The frame of a 10.5 t battery shunter hangs on two long girders, one over each line of wheels. This part closes a girder's top and carries the deck.

- The girder is 3,150 mm long. All positions are from its centre line.
- Two upright webs of 16 mm plate have their middles 135 mm to each side. Their top edges are level.
- The deck lies flat on this part over its whole length.
- Cross beams rise to the deck from 169 mm on the inner side, and brackets from 181 mm on the outer side. The brackets' edge slopes inward at 45 degrees below the deck, so that 16 mm down they start at 165 mm. Stay clear of both.
- The middle of the girder's bottom flange lies about 560 mm below this part.
- Worst load: 20 kN m of bending per girder, jolts included, when the whole shunter is craned.
- The girder is closed last, so nobody can reach inside it then.
- 24 a year.

This is the top flange of a box section. The bending of 20 kN m, over a depth of 560 mm, puts 36 kN into it. On a section of 320 x 16 mm that is 7 MPa, so strength doesn't set the size.

What does is the joint to the webs. Once the box is shut it can only be welded from outside. The webs' outer faces lie 143 mm from the centre line. At a width of 320 mm the part stands out 17 mm past each of them, which gives a ledge for a fillet weld along the full length. It also ends 9 mm short of the cross beams and, at its lower edge, 5 mm short of the brackets.

I take S235 at 16 mm, the same thickness as the webs, so that one plate stock serves both. It is a plain laser-cut rectangle without holes, 3,150 mm long, and is painted with the welded frame.

The model, in CadQuery:

```python
"""Girder cap."""

import cadquery as cq

GIRDER_L = 3150
CAP_T, CAP_W = 16, 320  # its top flange

result = cq.Workplane("XY").rect(GIRDER_L, CAP_W).extrude(CAP_T)
```
